Four bronze fingers of an electrical contact close round a 6 mm pin, and this part must press each of them on it with about 5 N, warm or cold, for 7,000 insertions. It sits in a groove round the fingers, 7.4 mm across its floor, 4.2 mm wide and 0.15 mm deep, is put on from the front over their 7.7 mm outside, and has to stay clear of a surrounding tube 8.4 mm across. The yearly need is 250,000.

A closed ring would be too stiff to give way as the pin spreads the fingers, so this is an open band. It covers 305 degrees, which leaves a gap of about 3.5 mm and still reaches all four fingers.

I use flat stainless spring wire, 4 mm wide and 0.25 mm thick. It fills the groove's width with 0.2 mm of play, and on the fingers it measures 7.9 mm outside, 0.25 mm clear of the tube all round. Type 301 keeps its force at temperatures where bronze slowly relaxes.

The force comes from coiling the band 37 degrees further than it sits. That changes its radius from 3.41 to 3.83 mm and bends it to 193,000 × 0.125 × (1/3.41 - 1/3.83) = about 770 MPa, which hard-rolled 301 bears. The 5 N per finger is an estimate to be measured.

CAD program (CadQuery, mm):

```python
"""Power spring."""

import cadquery as cq

fingers = 7.7
band = 0.25
band_w = 4
sink = 0.15
BAND_ARC = 305

band_radius = (fingers + band) / 2 - sink

spring = (
    cq.Workplane("XZ")
    .center(band_radius, 0)
    .rect(band, band_w)
    .revolve(BAND_ARC, (-band_radius, 0, 0), (-band_radius, 1, 0))
)

result = spring
```
